In a walking toy, this bar is the upper arm of a lever that swings 8 degrees each way about the hip. Measured up from the hip axis, a cross-shaped socket holds it from 4.2 to 11.9 mm; the socket is made for arms 1.8 mm thick and 4.8 mm across. A slider with a 4.9 mm round bore, reaching 8 mm below and 10 mm above the crank pin, runs along it as the pin moves between about 34 and 46 mm. The pin pushes sideways with 5.3 N in walking and 19.4 N when a foot is held in mid-stride. Nothing limits the length above. The bar runs dry indoors, is pushed in by hand, and is needed 40,000 times a year.

The slider's top reaches 46 + 10 = 56 mm above the hip, so a six-hole axle, which ends at 52 mm, would stop inside the bore. Seven holes would end at 60 mm and do; this one is eight holes long, 63.8 mm, and ends at 68 mm.

The bar is stainless steel 1.4301, drawn to the cross and cut to 63.8 mm. It slides dry in a plastic bore, and weighs 6.9 g where acetal would weigh 1.2 g. The cross is 4.78 mm over arms 1.82 mm thick, which leaves 0.12 mm of play at the bore's narrowest point. Both ends have 0.5 mm lead-ins, turned after cutting. The bar is then tumbled, so that no burr scores the socket or the bore.

The weak section is at the socket's mouth, with a modulus of about 7 mm³. Walking gives 5.3 × 34 / 7 = 26 MPa. A held foot gives 19.4 × 34 / 7 = 94 MPa. Acetal yields near 65 MPa, so a moulded bar of this cross would miss the held foot by 45% and bend. The steel yields at 190 MPa or more, twice the 94 MPa, and stays straight.

The part in CadQuery (millimetres):

```python
"""Upper lever axle, along x about its middle, which sits 36.1 mm above the hip axis.

Stainless steel 1.4301, drawn to the cross: a held foot would bend acetal.
"""

import cadquery as cq

PITCH = 8
GAP = 0.2  # an axle is this much shorter than the 8 mm holes that it spans
AXLE, AXLE_ARM, AXLE_LEAD = 4.78, 1.82, 0.5  # across the arms, their thickness, and the lead-in at each end


def cross_bar(start, end):
    """A length of cross axle along x, with a lead-in at both ends."""
    corners = (
        cq.Workplane("YZ", origin=(start, 0, 0))
        .rarray(AXLE + AXLE_ARM, AXLE + AXLE_ARM, 2, 2)
        .rect(AXLE, AXLE)
        .extrude(end - start)
    )
    return (
        cq.Workplane("YZ", origin=(start, 0, 0))
        .circle(AXLE / 2)
        .extrude(end - start)
        .edges("%CIRCLE")
        .chamfer(AXLE_LEAD)
        .cut(corners)
    )


holes = 8

result = cross_bar(-(holes * PITCH - GAP) / 2, (holes * PITCH - GAP) / 2)
```
